This is the fixed outer ring of a cycloidal gearbox, clamped between two housings with 230 mm rims. Their 183.98 mm spigots enter it by 2.8 mm at each end. A paper gasket, 0.42 mm thick when squeezed, seals each joint. Six M10 bolts pass through on a 205 mm circle, from 0°.

It holds twelve pins, 11.96 mm thick and 40 mm long, on a 170 mm circle from 15°. The spigots stop them endwise. Each carries a free roller, 20 mm across and 28.6 mm long, at mid-length. Two discs roll inside, their middles 8 mm either side of the ring's middle. Their lobes sweep 82.9 mm from the axis, and they go in from one end.

A G1/8 oil port is at 87°, 21.6 mm from the motor-side face. Peak torque on the ring is 545 N m, with an estimated 3.2 kN on one pin. It runs in gear oil. 2,000 a year.

The pins set the length: 40 mm plus a 3 mm register at each end makes 46 mm. Both registers are 184 mm, held to JS7.

The pins sit in two lands, each 5.5 mm long. The bore through them is 167 mm, so the discs pass with 0.6 mm to spare. It is also smaller than the pin circle, so each hole wraps its pin by more than half and the pin can't fall inward. The nearer land takes about 2.3 kN of the worst load, or 2,300 / (5.5 x 12) = 35 MPa, which cast iron bears.

Between the lands, a groove 191 mm across and 29 mm wide clears the rollers by 0.5 mm. It leaves only 1.75 mm of wall to the 10.5 mm bolt holes, so the casting must be sound there.

The ring is sand-cast and turned. The pin holes are reamed in solid metal before bore and groove open them, so that the reamer isn't pushed aside.

The part in CadQuery (millimetres):

```python
"""Ring housing."""

import math
import cadquery as cq

G1_8 = (9.73, 0.907, 8.8)


def polar(r, angle, *z):
    return (r * math.cos(math.radians(angle)), r * math.sin(math.radians(angle)), *z)


PAPER_SET = 0.42
ADAPTER_Z = 66
RING_D, RING_L, BOLT_PCD, BOLTS = 230, 46, 205, 6
RING_Z = ADAPTER_Z + PAPER_SET
REGISTER_D, REGISTER_L, RING_BORE, RING_GROOVE_D, RING_GROOVE_W = 184, 3, 167, 191, 29
RATIO = 11
PIN_PCD = 170
PIN_ANGLE = 15
PINS = RATIO + 1
RING_PIN_D = 12
ELBOW_ANGLE = 87
ELBOW_Z = 88
BOLT_HOLE_D = 10.5
PORT_DEPTH, PORT_THREAD_DEPTH = 21, 11
REGISTER_CHAMFER, RIM_CHAMFER = 0.5, 0.8

land, far = (RING_L - RING_GROOVE_W) / 2, RING_L - REGISTER_L
rim_r, register_r = RING_D / 2, REGISTER_D / 2
bore_r, groove_r = RING_BORE / 2, RING_GROOVE_D / 2

ring = (
    cq.Workplane("XZ")
    .polyline([
        (register_r, REGISTER_CHAMFER),
        (register_r + REGISTER_CHAMFER, 0),
        (rim_r - RIM_CHAMFER, 0),
        (rim_r, RIM_CHAMFER),
        (rim_r, RING_L - RIM_CHAMFER),
        (rim_r - RIM_CHAMFER, RING_L),
        (register_r + REGISTER_CHAMFER, RING_L),
        (register_r, RING_L - REGISTER_CHAMFER),
        (register_r, far),
        (bore_r, far),
        (bore_r, RING_L - land),
        (groove_r, RING_L - land),
        (groove_r, land),
        (bore_r, land),
        (bore_r, REGISTER_L),
        (register_r, REGISTER_L),
    ])
    .close()
    .revolve(360, (0, 0), (0, 1))
)

bolt_holes = (
    cq.Workplane("XY")
    .polarArray(BOLT_PCD / 2, 0, 360, BOLTS)
    .circle(BOLT_HOLE_D / 2)
    .extrude(RING_L + 1, both=True)
)
pin_holes = (
    cq.Workplane("XY")
    .polarArray(PIN_PCD / 2, PIN_ANGLE, 360, PINS)
    .circle(RING_PIN_D / 2)
    .extrude(RING_L + 1, both=True)
)

# The port runs inward from 1 mm outside the rim to the groove
port_plane = cq.Plane(
    origin=polar(rim_r + 1, ELBOW_ANGLE, ELBOW_Z - RING_Z),
    xDir=(0, 0, 1),
    normal=polar(-1, ELBOW_ANGLE, 0),
)
port_drill = cq.Workplane(port_plane).circle(G1_8[2] / 2).extrude(PORT_DEPTH + 1)
port_thread = cq.Workplane(port_plane).circle(G1_8[0] / 2).extrude(PORT_THREAD_DEPTH + 1)

result = ring.cut(bolt_holes).cut(pin_holes).cut(port_drill).cut(port_thread)
```
